- Carries the control gear of a battery cart, about 2.7 kg, above the floor of its frame.
- Datum: x and y from the cart's centre.
- Four M4 standoffs at x = −187 and 12, y = −234 and −78. They hold the part 8 mm above the floor.
- DIN rail along x at y = −112, with screws at x = −200, −100 and 0. Its units cover y = −157 to −67.
- Two servo drives, 130 × 32 mm, centred at x = −136, y = −181 and −222, with M4 feet 71 mm either side.
- A contactor at x = −23, y = −203, with M4 feet 31 mm either side along y.
- Room: x = −229 to 31, y = −247 to −58, between the drive bed, battery tray, lift shaft and gearmotor. The part is lowered in past the shaft.
- The cart jolts over rail joints. 300 a year.

The DIN rail, drives and contactor fix with M4 screws from above, and nobody can hold a nut in the 8 mm underneath. So the sheet has to carry the threads: 4 mm steel gives one diameter, enough for units of half a kilogram. The screw tips have room below.

The plate fills its bay at 255 × 182 mm, leaving 1 to 6 mm to its neighbours. It is flat, laser cut from S235, with nine tapped holes. Zinc plating keeps the surface conductive, which paint wouldn't, so the drives can be earthed through it.

Three of the four standoffs lie beneath units: two under the DIN rail's and one under a servo drive. Their screws are therefore countersunk flush. It follows that the plate is screwed down before the units go on, and that it comes out only after those are removed. I accept that, since the units themselves are what gets replaced.

The part in CadQuery (millimetres):

```python
"""Electrical plate."""

import cadquery as cq

PLATE_X, PLATE_Y, PLATE_T, PLATE_SCREWS = (-227, 28), (-246, -64), 4, [(x, y) for x in (-187, 12) for y in (-234, -78)]
DIN_Y = -112
DIN_SCREWS = (-200, -100, 0)
SERVO_X = -136
SERVO_Y = (-181, -222)
SERVO_SCREWS = 142
CONTACTOR_AT = (-23, -203)
CONTACTOR_SCREWS = 62
SUNK_HOLE = {3: 3.4, 4: 5.5, 6: 6.6, 8: 9, 10: 11, 12: 13.5}
SUNK_HEAD = 2.24
SIDES = (-1, 1)

SERVO_FEET = [(SERVO_X + s * SERVO_SCREWS / 2, y) for y in SERVO_Y for s in SIDES]
CONTACTOR_FEET = [(CONTACTOR_AT[0], CONTACTOR_AT[1] + s * CONTACTOR_SCREWS / 2) for s in SIDES]
PLATE_TAPS = [(x, DIN_Y) for x in DIN_SCREWS] + SERVO_FEET + CONTACTOR_FEET

plate = (
    cq.Workplane("XY", origin=(PLATE_X[0], PLATE_Y[0], 0))
    .box(PLATE_X[1] - PLATE_X[0], PLATE_Y[1] - PLATE_Y[0], PLATE_T, centered=False)
    .edges("|Z")
    .fillet(4)
    .faces(">Z")
    .workplane(origin=(0, 0, 0))
    .pushPoints(PLATE_TAPS)
    .hole(4)
    .faces(">Z")
    .workplane(origin=(0, 0, 0))
    .pushPoints(PLATE_SCREWS)
    .cskHole(SUNK_HOLE[4], SUNK_HEAD * 4, 90)
)

result = plate
```
